On a serving robot each tray is carried from a column at its front edge. This arm carries the tray's left half. Datum: the outer face of the left upright, at its middle line, level with the tray's underside; y points rearward, away from the column.

- Upright: aluminium bar, 40 mm along y, 20 mm thick.
- Tray: bosses for 2.9 mm screws from below, 15 mm outboard, at y = 93.5 and 408.5. It ends at y = 461.
- Load: 49 N at y = 243, five times that when a wheel strikes a sill.
- The tray must sit level without adjustment.
- A cover closes the column after the arm is on. It slides over the arm from behind; its outside ends up at y = 23.
- Dishes stand below: hang down no more than 70 mm at the column, and less further back.
- In view, wiped daily. 6,000 a year.

An angle does both jobs: an upright web takes the bending, and a 24 mm flange carries the tray. I laser-cut it from 3 mm steel, bend it once and powder coat it. Left square, the flange's two free corners could cut a hand that wipes the arm, so I round them to 4 mm, like the web's, and deburr the cut edges ahead of coating.

The web reaches 66 mm down at the column and tapers to 18 mm at the tip, which gives the dishes below more room. Ahead of y = 31 the flange is cut away, so it begins just behind the cover. The weakest section is at the pin holes, y = 11, where the web is 59 mm deep and sees 49 × 232 = 11.4 N m: 9 MPa, or 46 MPa over a sill.

Level is the harder demand. Two M6 bolts, 38 mm apart in 6.6 mm holes, could each shift by 0.6 mm in opposite ways, which moves the tip by 14 mm. So two 5 mm spring pins, 44 mm apart, set the angle and the bolts only clamp. The pin holes are drilled, as a laser-cut hole isn't true enough.

CAD program (CadQuery, mm):

```python
"""Left tray arm. In the finished solid x and z count from the datum, with -x outboard, but y = 0 lies 203 mm behind it."""

import cadquery as cq

back_y = -180
tray_y = 40.5
tray_screws = [(sx * 130, y) for sx in (-1, 1) for y in (-150, 165)]
upright_x = 105
upright_y = -203
upright_size = (20, 40)
upright_front, upright_side = upright_y - upright_size[1] / 2, upright_x + upright_size[0] / 2
arm_t, arm_end_y, arm_depth, arm_flange, arm_bolts = 3, 235, (66, 18), 24, (17, 55)
pin_y = -192
pin_size = (5, 16)
arm_pins = (14, 58)
FAR = 600

side = -1

(root, tip), nose, start, notch = arm_depth, upright_front + 2, back_y + 8, 2 * arm_t + 1
web = [(nose, -notch), (start, -notch), (start, 0), (arm_end_y, 0), (arm_end_y, -tip), (start, -root), (nose, -root)]

outline = (
    cq.Workplane("YZ")
    .polyline(web)
    .close()
    .extrude(FAR, both=True)
    .edges("|X")
    .filter(lambda edge: edge.Center().z < -3 * arm_t)
    .fillet(4)
)

# Sheet bent at an inner radius of its thickness
arm = (
    cq.Workplane("XZ")
    .polyline([
        (0, 0),
        (side * arm_flange, 0),
        (side * arm_flange, -arm_t),
        (side * arm_t, -arm_t),
        (side * arm_t, -200),
        (0, -200),
    ])
    .close()
    .extrude(FAR, both=True)
    .edges("|Y").edges(">X and >Z").fillet(2 * arm_t)
    .edges(cq.selectors.NearestToPointSelector((side * arm_t, 0, -arm_t))).fillet(arm_t)
    .intersect(outline)
)

# The flange's two free corners are rounded for the hand that wipes the arm
arm = arm.edges("|Z").edges("<X").fillet(4)

bolt_holes = (
    cq.Workplane("YZ")
    .pushPoints([(upright_y, -z) for z in arm_bolts])
    .circle(6.6 / 2)
    .extrude(FAR, both=True)
)
pin_holes = (
    cq.Workplane("YZ")
    .pushPoints([(pin_y, -z) for z in arm_pins])
    .circle(pin_size[0] / 2)
    .extrude(FAR, both=True)
)
screw_holes = (
    cq.Workplane("XY")
    .pushPoints([(side * (x - upright_side), tray_y + y) for x, y in tray_screws if x > 0])
    .circle(3.9 / 2)
    .extrude(2 * arm_t, both=True)
)

result = arm.cut(bolt_holes).cut(pin_holes).cut(screw_holes)
```
